When someone pulls back on the handle of a 115 kg cleaning robot, two small rollers behind the drive wheels catch it, and this part holds one of them under the chassis. From the roller's axis, the flat steel underside of the chassis is 103 mm up; the roller is 40 mm across, runs on an M8 × 1 stud and has its middle 10.6 mm outside the face that the stud screws against. Take half the machine's weight, 560 N, on one roller, and keep the part clear of the floor, which is 36 mm below the axis. During assembly a pin with a 14 mm head must pass sideways through the left-hand part's plane, 63 mm above the axis and 5 mm aft of it. The floor is wet, and 8,000 are needed a year.

A flat plate welded on edge under the chassis is enough, and being flat it serves both sides. It is laser-cut from 6 mm mild steel, tapped for the stud and coated after welding. Six millimetres give the M8 × 1 stud six threads.

The roller stands beside the plate, so its load bends it: 560 N × 13.6 mm = 7.6 Nm about the plate's middle. At the stud hole 17 mm of width remain, which gives about 75 MPa, a third of the steel's yield.

The plate widens from 21 mm at the foot to 61 mm at the chassis, for a long weld. Its lower edge is 11 mm below the axis, so the roller touches the floor first. A notch 18 high and 15 deep in the rear edge lets the pin's head through with 2 mm to spare.

The part in FreeCAD (millimetres):

```python
"""Anti-tip leg. x runs to the robot's right from the plate's left face, y forward from the drive wheels' axle, z up from the floor; the roller's axis lies at y = -110, z = 36."""

import FreeCAD as App
import Part
from FreeCAD import Vector

CHASSIS_Z = 139
TIP_X = (98, 104)
TIP_AT = (-110, 36)
JACK_Y = {"deck": 196, "tool": -115}
JACK_Z = 99


def edges_along_x(solid, x_mid):
    """The edges of a prism that run from its one end face to the other."""
    return [e for e in solid.Edges if abs(e.CenterOfMass.x - x_mid) < 1e-4]


def make_anti_tip_leg():
    y, z = TIP_AT
    thickness = TIP_X[1] - TIP_X[0]

    outline = Part.makePolygon([
        Vector(0, y - 11, z - 11),
        Vector(0, y + 10, z - 11),
        Vector(0, y + 50, CHASSIS_Z),
        Vector(0, y - 11, CHASSIS_Z),
        Vector(0, y - 11, z - 11),
    ])
    leg = Part.Face(outline).extrude(Vector(thickness, 0, 0))
    bottom = [e for e in edges_along_x(leg, thickness / 2) if abs(e.CenterOfMass.z - (z - 11)) < 1e-4]
    leg = leg.makeFillet(9, bottom)

    axle_hole = Part.makeCylinder(8 / 2, 10, Vector(0, y, z), Vector(1, 0, 0))

    # the way in for the actuator's pin
    pin_slot = Part.makeBox(10, 30, 18, Vector(0, JACK_Y["tool"] - 6 - 30 / 2, JACK_Z - 18 / 2))
    pin_slot = pin_slot.makeFillet(8, edges_along_x(pin_slot, 10 / 2))

    return leg.cut(axle_hole).cut(pin_slot).removeSplitter()


result = make_anti_tip_leg()
Part.show(result)
```
